- The pad is what bites the sheet in a gripper; each of the two jaws carries one. Plants want a choice of a broad or a pointed bite, from one spare part, and the jaws must shut alike whichever is used.
- Datum: the sheet's face, at the middle of the pad.
- The jaw's seat is 11 mm behind the sheet's face, on a tip 12.4 mm wide, whose edges along the seat are broken 0.5 mm at 45 degrees. A lip on the jaw, 8.05 mm from the middle, reaches 3 mm forward of the seat and takes the drag.
- One M6 screw comes through the seat. Its end may come within 2.5 mm of the sheet's face.
- Up to 920 N presses the pad on the sheet: 0.5 to 2 mm thick, oiled, marks allowed.
- 2,000 a year.

Two bites in one spare means a pad that turns over. One side has diamond teeth, the other two cone points. A 5 mm web lies midway in the 17 mm thickness, so either side stands 11 mm in front of its seat.

A groove 12.6 mm wide on each side, 6 mm deep between the toothed lands and 2 mm deep on the cones' side, straddles the jaw's tip with 0.1 mm at each flank, and stops the pad from turning on its single screw. The M6 thread goes through the web, so the screw works from either side.

The pad is 33 x 16 mm. Each land has 3 x 5 teeth, cut by crossed 90 degree grooves at 3.4 mm pitch. The cones stand 11.4 mm from the middle, so each point meets the middle tooth of an opposite land and presses the sheet on it.

Teeth and points have to outlast steel sheet, so the pad is milled from 16MnCr5, case-hardened, and ground on both seats.

CAD program (CadQuery, mm):

```python
"""Pad."""

import cadquery as cq

PAD_L, PAD_W, PAD_T, PAD_LAND = 33, 16, 17, 13
PAD_GROOVE_W, PAD_WEB, PAD_FILLET = 12.6, 5, 0.5
PAD_GROOVE = (PAD_T - PAD_WEB) / 2
TOOTH_H, TEETH = 1.2, (3, 5)  # on each land, along and across the pad
TOOTH_PITCH = (PAD_L - PAD_GROOVE_W) / 2 / TEETH[0]
CONE_X, CONE_D, CONE_TIP = (PAD_L + PAD_GROOVE_W) / 4, 7.4, 0.6  # each point meets the middle tooth of the other pad's land

pad = cq.Workplane("XY").box(PAD_L, PAD_W, PAD_LAND, centered=(True, True, False))

# Diamond teeth: crossed 90 degree grooves
for plane, lands, teeth in zip(("XZ", "YZ"), ((-CONE_X, CONE_X), (0,)), TEETH):
    points = [(land + (i - teeth / 2) * TOOTH_PITCH, 0) for land in lands for i in range(teeth + 1)]
    grooves = cq.Workplane(plane).pushPoints(points).polygon(4, 2 * TOOTH_H).extrude(PAD_L, both=True)
    pad = pad.cut(grooves)

# A groove on each side straddles the jaw's tip, so the pad goes on either way round
groove = cq.Workplane("XY").box(PAD_GROOVE_W, 2 * PAD_W, PAD_T).edges("|Y").fillet(PAD_FILLET)
for z in (PAD_GROOVE - PAD_T / 2, PAD_GROOVE + PAD_WEB + PAD_T / 2):
    pad = pad.cut(groove.translate((0, 0, z)))

cone_h = (CONE_D - CONE_TIP) / 2
cone = (
    cq.Workplane("XZ")
    .polyline([
        (0, PAD_LAND),
        (CONE_D / 2, PAD_LAND),
        (CONE_D / 2, PAD_T - cone_h),
        (CONE_TIP / 2, PAD_T),
        (0, PAD_T),
    ])
    .close()
    .revolve(360, (0, 0, 0), (0, 1, 0))
)
for x in (-CONE_X, CONE_X):
    pad = pad.union(cone.translate((x, 0, 0)))

pad = pad.cut(cq.Workplane("XY").circle(6 / 2).extrude(PAD_T))

result = pad
```
